Users pull a rack console's drawer out by the free edge of its folded screen lid, and that edge needs a soft, non-slip pad. The same pad is the buffer on which the shut lid rests. 2,000 a year.

Datum: the handle's flat face (height 0), the lid's centre line, and the edge of a cut-out in the steel bezel. The cut-out is 240 mm wide; the bezel beside it is 1 mm high. From its edge the handle's face runs out 24 mm in the middle, curving back to about 18 mm at 119 mm either side.

With the lid shut, the keyboard deck lies 3 mm above the handle's face and reaches about 11 mm past the cut-out's edge. The bezel must not touch it. The lid presses with up to 17 N. Expect skin oil and daily use.

The deck sits 3 mm away, so the pad is 3 mm thick: it meets the deck and holds the steel bezel 2 mm clear. Seventeen newtons on roughly 238 x 10 mm is under 0.01 N/mm², so a soft material hardly sinks. TPU is soft, wears well and resists skin oil.

In plan the pad follows the handle's curved outer edge. It is 238 mm long and starts 1 mm from the bezel, which leaves 1 mm all along the cut-out for a pad stuck on slightly askew. Its two inner corners are rounded 2 mm.

The upper edge is chamfered 0.8 mm, so that fingers and deck do not catch it and peel it. Three rows of 45 shallow pits, 1.6 mm across and 0.4 mm deep, give the fingers hold. They lie 8, 12 and 16 mm from the cut-out's edge. With the lid shut the deck covers about the first 11 mm, so the two outer rows are clear for fingers that pull the drawer; with the rows 2.5 mm further in, only one would be. At the pad's ends the outermost pits stay about 1 mm inside the chamfer.

Injection moulding forms pits and chamfer in one shot. The flat back takes adhesive tape.

CAD program (FreeCAD, mm):

```python
"""Grip. The rubber grip stands proud, and is the bumper on which the shut lid rests.

x = 0 on the lid's centre line, z = 0 on the handle's face; y is measured from the lid's hinge line, which puts the cut-out's edge at y = 402.
"""

import math

import FreeCAD as App
import Part
from FreeCAD import Vector

HANDLE_CROWN, GRIP_X, GRIP_Y, GRIP_T = (419, 426), 119, 403, 3

# In plan, the outer edge follows the crowned arc of the lid's free edge.
end, crown = HANDLE_CROWN
half_chord, rise = GRIP_X + 6, crown - end
crown_r = (half_chord**2 + rise**2) / (2 * rise)
shoulder = crown - crown_r + math.sqrt(crown_r**2 - GRIP_X**2)

right, left = Vector(GRIP_X, shoulder, 0), Vector(-GRIP_X, shoulder, 0)
sides = Part.makePolygon([left, Vector(-GRIP_X, GRIP_Y, 0), Vector(GRIP_X, GRIP_Y, 0), right])
arc = Part.Arc(right, Vector(0, crown, 0), left).toShape()
grip = Part.Face(Part.Wire(sides.Edges + [arc])).extrude(Vector(0, 0, GRIP_T))

corners = [
    e for e in grip.Edges
    if e.BoundBox.ZLength > GRIP_T / 2 and e.BoundBox.YMax < GRIP_Y + 1
]
grip = grip.makeFillet(2, corners)

top = max(grip.Faces, key=lambda f: f.CenterOfMass.z)
grip = grip.makeChamfer(0.8, top.Edges)

# With the lid shut, the two outer rows lie clear of the deck.
dimples = Part.makeCompound([
    Part.makeCylinder(0.8, 0.4, Vector(5 * i, GRIP_Y + 11 + 4 * j, GRIP_T - 0.4))
    for i in range(-22, 23)
    for j in (-1, 0, 1)
])

result = grip.cut(dimples)
Part.show(result)
```
